- This part is a robot joint's output: it joins the joint's hub and bearing to the next link.
- Datum: front face of the bearing's inner ring (bore 50), z outward.
- Hub: ends at z -4.2 inside the ring. It has eight M5 threads on a 40 mm circle from 22.5°, and four 5 mm pins on a 42 mm circle from 0° that stand out to z 4.8.
- Lip seal for a 60 mm shaft, z 0.2 to 7.2. The still housing ends at z 7.5.
- Next link: a neck of 106 mm bore from z 8.5 to a shoulder at z 17.5, with eighteen M3 x 10 radial screws at z 12.7 from 10°, a slot at 0° for a 3 mm clocking pin at z 10.7, and an O-ring of 1 mm cord in the corner at the shoulder.
- A bundle of wires, 3.8 mm thick, passes the middle in a grommet for a 15 mm bore.
- Loads: 204 N m of torque at peak; 120 N m of tilt that reverses as the joint turns.
- Splashed bar; 3,000 a year.

The seal wants a hard track and the arm wants little mass, so this is 7075-T6, turned and hard anodised 30 µm. Seal track, pilot and rim are cut in one chucking, which keeps them true to each other.

A 49.96 mm pilot centres it in the ring, and the M5 screws clamp the ring's face. Their friction, 8 x 7 kN x 0.15 x 27 mm = 227 N m, carries the peak. The pins are the backup: their holes are 0.02 mm over size, so the flange slides on by hand.

From the 60 mm hub a disc 6.5 mm thick leads out to the rim. All the tilting moment turns that corner and reverses there, so it has a 1.5 mm fillet where a sharp corner would start a crack.

The rim is 105.94 mm across, with eighteen M3 threads 8 mm deep. At peak torque each takes 204 / 0.053 / 18 = 214 N. A 1.4 mm chamfer at the front makes room for the O-ring. The dish, 3 mm deep, takes out weight and seats the screw heads.

The model, in CadQuery:

```python
"""Large output flange. Its pilot centres it in the bearing, its screws clamp the ring and carry the torque by friction, and hardened pins back them up.

z = 0 is where the joint's two axes cross; the brief's datum, the front face of the bearing's inner ring, is at z = 53.5 here."""

import cadquery as cq

PITCH = {2: 0.4, 2.5: 0.45, 3: 0.5, 4: 0.7, 5: 0.8, 6: 1, 8: 0.75, 12: 1, 16: 1.5, 25: 0.75, 30: 0.75}  # M8 and up are fine threads
CLEAR = {2: 2.4, 2.5: 2.9, 3: 3.4, 4: 4.5, 5: 5.5, 6: 6.6, 8: 9}
SLIP = 0.04
NECK_PLAY = 0.06
PILOT = 0.02
LEAD_IN = 0.3
BAND = 10
NECK_SCREW_Z = 4.8
NECK_CHAMFER = 1.4
NECK_PIN_Z = 6.8
NECK_PIN_OUT = 2.5
DOWEL_D = 3
DOWEL_L = 8

nose = 61
web_t, seat, necks, neck_screw, dish_depth, flange_root = 9, 106, 18, (3, 10), 3, 1.5
roller, output_seal, tube = (50, 80, 13), (60, 72, 7), (17, 15)
bolts, flange_r, flange_screw = 8, 20, (5, 25)
flange_pilot, drive_pin, pin_play, drive_r, drive_pins = 4, (5, 16, 7), PILOT, 21, 4

face = nose + BAND  # of the output flange
web = nose - web_t  # back of the housing's front wall
roller_top = web + 1.5


def drilled(places, d, depth):
    return places.circle(d / 2).extrude(-depth)


def tapped(places, m, depth, pitches=2):
    """Blind threads, drilled that many pitches deeper than the tap goes."""
    return drilled(places, m, depth).union(drilled(places, m - PITCH[m], depth + pitches * PITCH[m]))


def reamed(places, d, depth):
    """Blind H7 holes; the drill goes a little deeper."""
    return drilled(places, d, depth).union(drilled(places, d - 0.2, depth + 0.6))


rim, hub, pilot, bore, dish = (seat - NECK_PLAY) / 2, output_seal[0] / 2, (roller[0] - SLIP) / 2, tube[1] / 2, seat / 2 - 12
end = roller_top - flange_pilot
floor = face - dish_depth

flange = (
    cq.Workplane("XZ")
    .polyline([
        (bore, end + LEAD_IN), (bore + LEAD_IN, end),
        (pilot - LEAD_IN, end), (pilot, end + LEAD_IN),
        (pilot, roller_top),
        (hub - 0.6, roller_top), (hub, roller_top + 0.6),
        (hub, nose + 0.5),
        (rim, nose + 0.5),
        (rim, face - NECK_CHAMFER), (rim - NECK_CHAMFER, face),
        (dish + 0.5, face), (dish, face - 0.5),
        (dish, floor),
        (bore + LEAD_IN, floor), (bore, floor - LEAD_IN),
    ])
    .close()
    .revolve(360, (0, 0, 0), (0, 1, 0))
    .edges(cq.selectors.BoxSelector((-hub - 1, -hub - 1, nose), (hub + 1, hub + 1, nose + 1), boundingbox=True))
    .fillet(flange_root)
)

flange_screws = cq.Workplane("XY", origin=(0, 0, face)).polarArray(flange_r, 180 / bolts, 360, bolts)
flange = flange.cut(drilled(flange_screws, CLEAR[flange_screw[0]], face - end))

pins = cq.Workplane("YX", origin=(0, 0, end)).polarArray(drive_r, 0, 360, drive_pins)
flange = flange.cut(reamed(pins, drive_pin[0] + pin_play, drive_pin[1] - drive_pin[2] + 0.5))

neck_hole = tapped(cq.Workplane("YZ", origin=(rim, 0, face - NECK_SCREW_Z)), neck_screw[0], neck_screw[1] - 2)
for k in range(necks):
    flange = flange.cut(neck_hole.rotate((0, 0, 0), (0, 0, 1), (k + 0.5) * 360 / necks))

# the pin that clocks a neck
neck_pin = cq.Workplane("YZ", origin=(rim, 0, face - NECK_PIN_Z))
flange = flange.cut(reamed(neck_pin, DOWEL_D, DOWEL_L - NECK_PIN_OUT))

result = flange
```
